Inside a strain wave gear, a thin steel cup is screwed to the output flange. This part spreads the screws' force over the cup's floor and centres the cup. The datum is that floor.

- Cup: boss 2.4 mm thick and 23 mm across, with an 11 mm bore. Outside 23 mm the floor is a 0.4 mm diaphragm that flexes at every turn and must not be touched.
- Output flange: lies under the boss, with the same 11 mm H7 bore.
- Six M4 cap screws on a 17 mm circle, heads 7 mm across and 4 mm high.
- Six 2.5 mm dowels on a 15.2 mm circle, midway between the screws, end 0.4 mm below the floor and must not work out.
- The input hub turns 9.7 mm above the floor.
- The joint passes 36 N·m at peak.

Make 3,000 a year.

Two needs conflict. The screw heads reach out to 24 mm across, but the clamping face may not go beyond 23 mm. So the ring is 26 mm across, which seats the heads fully, and a 1.5 mm radius on its lower edge ends the contact at exactly 23 mm and lifts the rim off the diaphragm.

It is 2 mm thick. With 4 mm heads on top, 3.7 mm remains to the hub. The underside covers the dowels and traps them.

A spigot 5.4 mm long passes through the 2.4 mm boss and enters the flange by 3 mm, so one surface lines up both bores. It has 0.02 mm of play, and an 8 mm bore leaves it about 1.5 mm of wall.

The ring does not flex and nothing runs on it, so C45 is enough. It is turned, then drilled with six 4.5 mm holes.

The part in FreeCAD (millimetres):

```python
"""Clamp ring 14. Its spigot centres the flexspline on the output flange; z = 0 is the face that bears on the boss."""

import math
import FreeCAD as App
import Part
from FreeCAD import Vector

EDGE = 0.3  # lead-in chamfer
FINE_EDGE = 0.15
SLIP = 0.02  # play of the clamp ring's spigot, taken off the spigot
CLEARANCE = {2: 2.4, 3: 3.4, 4: 4.5, 5: 5.5}  # ISO 273 medium
SPIGOT_WALL = 1.5
OUTPUT_HOLES = 6  # as many cup screws and dowels, which carry the torque together
CLAMP_EDGE_R = 1.5  # from the edge of the cup's boss the rim curves clear of the diaphragm, and stands out past the screw heads
CLAMP_ENTRY = 3  # of its spigot into the output flange

output_bore = 11
output_screw = 4
boss_d = 23
boss_t = 2.4
clamp_t = 2
cup_pcd = 17

clamp_d = boss_d + 2 * CLAMP_EDGE_R
clamp_bore = output_bore - 2 * SPIGOT_WALL
# Hole circles: diameter, count, first angle
cup_holes = (cup_pcd, OUTPUT_HOLES, 180 / OUTPUT_HOLES)


def spots(circle):
    """The x and y of each hole of a hole circle."""
    pcd, count, first = circle
    angles = [math.radians(first + 360 * k / count) for k in range(count)]
    return [(pcd / 2 * math.cos(a), pcd / 2 * math.sin(a)) for a in angles]


def clamp_ring_section():
    tip = -(boss_t + CLAMP_ENTRY)
    bore_r = clamp_bore / 2
    spigot_r = (output_bore - SLIP) / 2
    rim_r = clamp_d / 2
    bend = CLAMP_EDGE_R * math.sqrt(0.5)

    arc_start = Vector(rim_r - CLAMP_EDGE_R, 0, 0)
    arc_mid = Vector(rim_r - CLAMP_EDGE_R + bend, 0, CLAMP_EDGE_R - bend)
    arc_end = Vector(rim_r, 0, CLAMP_EDGE_R)
    outline = Part.makePolygon([
        arc_end,
        Vector(rim_r, 0, clamp_t - FINE_EDGE),
        Vector(rim_r - FINE_EDGE, 0, clamp_t),
        Vector(bore_r + EDGE, 0, clamp_t),
        Vector(bore_r, 0, clamp_t - EDGE),
        Vector(bore_r, 0, tip + EDGE),
        Vector(bore_r + EDGE, 0, tip),
        Vector(spigot_r - EDGE, 0, tip),
        Vector(spigot_r, 0, tip + EDGE),
        Vector(spigot_r, 0, 0),
        arc_start,
    ])
    rim_curve = Part.Arc(arc_start, arc_mid, arc_end).toShape()
    return Part.Face(Part.Wire(outline.Edges + [rim_curve]))


ring = clamp_ring_section().revolve(Vector(0, 0, 0), Vector(0, 0, 1), 360)
for x, y in spots(cup_holes):
    ring = ring.cut(Part.makeCylinder(CLEARANCE[output_screw] / 2, clamp_t, Vector(x, y, 0)))

result = ring
Part.show(result)
```
